Every air clamp we ship, 3,000 a year, needs a place for its size, stroke and swing direction that can still be read after years among chips, coolant and grease at 5 to 60 °C. It goes on one flat side of the clamp's anodised aluminium base, where the usable face is 31.6 mm wide and 22.4 mm high between the trimmed corners and the chamfers. Clamps stand close together on a fixture, so it may add almost nothing to the base's width, and it carries no load.

Self-adhesive polyester film suits this: it resists coolant and oil where paper would soften, and it needs no holes in the base. At 0.1 mm thick it adds nothing that matters to the width.

The label is 30 × 20.5 mm. On the 31.6 × 22.4 mm face that leaves 0.8 mm at each side and about 0.95 mm above and below, so a label stuck on by hand can be slightly off and still lie flat. An edge hanging over a corner would lift.

The corners have a 1.5 mm radius, because sharp corners of film peel first. The outline is cut on a steel-rule die, which costs little and gives every label the same shape. It is supplied blank, so one stock serves for any text.

The part in OpenSCAD (millimetres):

```openscad
// Label.

$fn = 96;

label_w = 30;
label_h = 20.5;
label_t = 0.1;
label_corner = 1.5;

module label() {
    linear_extrude(height = label_t)
        offset(r = label_corner)
            square([label_w - 2 * label_corner, label_h - 2 * label_corner], center = true);
}

label();
```
